- Left skin of a freeze dryer's cabinet. It carries the vacuum port, drain valve and mains switch, and lets out the compressor's warm air.
- Datum: u = 0 on the port's vertical centreline, positive to the front; z above the floor; mm.
- The welded frame lies flat behind it, its rear wall at u -248.8, with M5 threads at u ±168, z 107 and 687.
- Neighbours: front corner piece from u 215; rear face at u -250, where the rear panel starts 36.6 in from the side face; base underside z 72; worktop skirt z 718.
- Port: z 527, neck 28, three M4 screws on radius 26, one at the top.
- Valve: u 0, z 420, M16 thread with flats 14 apart facing front and rear; knob torque 0.6 N m.
- Snap-in switch: (102, 645), opening 22.2 x 28.2, pressed with 5 N.
- Earth: M4 stud, a separate part welded on inside at (65, 640), for the skin's earth leads.
- Compressor: z 90 to 275. Fingers must stay out.
- No press tools. 300 a year.

The frame carries the machine, so this skin bears only its fittings: 1.2 mm DC01 steel, turret punched, bent and painted.

- The rear edge turns in by 36 mm. That stiffens an edge 644 mm tall and leaves a 0.6 mm seam to the rear panel.
- The grille has 420 slots of 32 x 3 mm, all made with one punch. They open about 395 cm² beside and above the compressor and end below the valve. At 3 mm they keep fingers out.
- The valve's hole is a rectangle of 14.4 x 16.4 mm. It holds the two flats, so the body can't turn with the knob.
- The port's hole leaves 1 mm round the neck. The three holes about it are 5.4 mm, for press-in M4 nuts.
- The frame screws are M5 in 6.5 mm holes. The panel can shift 0.75 mm up, down or to the rear to suit a welded frame. It can't shift forward, as its return lies against the frame's rear wall.
- The earth stud isn't in the model. It is welded on before painting and masked, so that the earth leads meet bare metal.

The model, in FreeCAD:

```python
"""Left panel. x is the brief's u and y its height z; the model's own z points outward from the outer face."""

import FreeCAD as App
import Part
from FreeCAD import Vector

HALF_D = 250
BASE_Z = 72
PANEL_TOP = 716
SKIN = 1.2
SEAM_Y, SEAM, RETURN = -215, 0.6, 36
SIDE_SLOT, SIDE_PITCH, SIDE_GRID, SIDE_GRILLE_Z = (32, 3), (38, 6.25), (10, 42), 253
SIDE_SCREWS = [(u, z) for u in (-168, 168) for z in (107, 687)]
PANEL_HOLE = 6.5  # lets each panel be set on the welded frame
CLINCH = {4: (5.4, 7.9, 2), 5: (6.4, 8.7, 2), 6: (8.7, 11, 4)}  # shank, body, height
PORT_Z = 527
PORT_NECK = 28
PORT_BOLT_R = 26
VALVE_Z = 420
BODY_THREAD = (16, 1.5)
BODY_FLATS = 14
SWITCH_AT = (102, 645)
SWITCH_HOLE = (22.2, 28.2)
PORT_BOLTS = [App.Rotation(Vector(0, 0, 1), 90 + 120 * i).multVec(Vector(PORT_BOLT_R, 0, 0)) for i in range(3)]


def bent(points, t):
    """Section of a sheet that lies inside its outer line, with one square bend."""
    a, corner, b = points
    u = (a - corner).normalize()
    v = (b - corner).normalize()
    m = (u + v).normalize()
    centre = corner + (u + v) * (2 * t)
    outer = [centre - d * (2 * t) for d in (v, m, u)]
    inner = [centre - d * t for d in (u, m, v)]
    a_in, b_in = a + v * t, b + u * t
    edges = [
        Part.LineSegment(a, outer[0]),
        Part.Arc(*outer),
        Part.LineSegment(outer[2], b),
        Part.LineSegment(b, b_in),
        Part.LineSegment(b_in, inner[0]),
        Part.Arc(*inner),
        Part.LineSegment(inner[2], a_in),
        Part.LineSegment(a_in, a),
    ]
    return Part.Face(Part.Wire([e.toShape() for e in edges]))


def round_hole(x, y, radius):
    return Part.makeCylinder(radius, 4 * SKIN, Vector(x, y, -2 * SKIN))


def square_hole(x, y, width, height):
    return Part.makeBox(width, height, 4 * SKIN, Vector(x - width / 2, y - height / 2, -2 * SKIN))


def grille(slot, pitch, grid, z):
    """The slots of a grille about x = 0, y = z."""
    r = slot[1] / 2
    c = slot[0] / 2 - r
    low = -2 * SKIN
    edges = [
        Part.LineSegment(Vector(-c, -r, low), Vector(c, -r, low)),
        Part.Arc(Vector(c, -r, low), Vector(c + r, 0, low), Vector(c, r, low)),
        Part.LineSegment(Vector(c, r, low), Vector(-c, r, low)),
        Part.Arc(Vector(-c, r, low), Vector(-c - r, 0, low), Vector(-c, -r, low)),
    ]
    opening = Part.Face(Part.Wire([e.toShape() for e in edges])).extrude(Vector(0, 0, 4 * SKIN))
    return [
        opening.translated(Vector((i - (grid[0] - 1) / 2) * pitch[0], z + (j - (grid[1] - 1) / 2) * pitch[1], 0))
        for i in range(grid[0])
        for j in range(grid[1])
    ]


def side_panel(rearward):
    """rearward: the way along the panel's x in which its return flange lies."""
    section = bent(
        [
            Vector(rearward * HALF_D, PANEL_TOP, -RETURN),
            Vector(rearward * HALF_D, PANEL_TOP, 0),
            Vector(rearward * (SEAM_Y + SEAM), PANEL_TOP, 0),
        ],
        SKIN,
    )
    panel = section.extrude(Vector(0, BASE_Z - PANEL_TOP, 0))
    return panel.cut([round_hole(u, z, PANEL_HOLE / 2) for u, z in SIDE_SCREWS])


panel = side_panel(-1)
openings = [
    square_hole(*SWITCH_AT, *SWITCH_HOLE),
    square_hole(0, VALVE_Z, BODY_FLATS + 0.4, BODY_THREAD[0] + 0.4),
    round_hole(0, PORT_Z, PORT_NECK / 2 + 1),
]
openings += [round_hole(p.x, PORT_Z + p.y, CLINCH[4][0] / 2) for p in PORT_BOLTS]
panel = panel.cut(openings)

result = panel.cut(Part.makeCompound(grille(SIDE_SLOT, SIDE_PITCH, SIDE_GRID, SIDE_GRILLE_Z)))
Part.show(result)
```
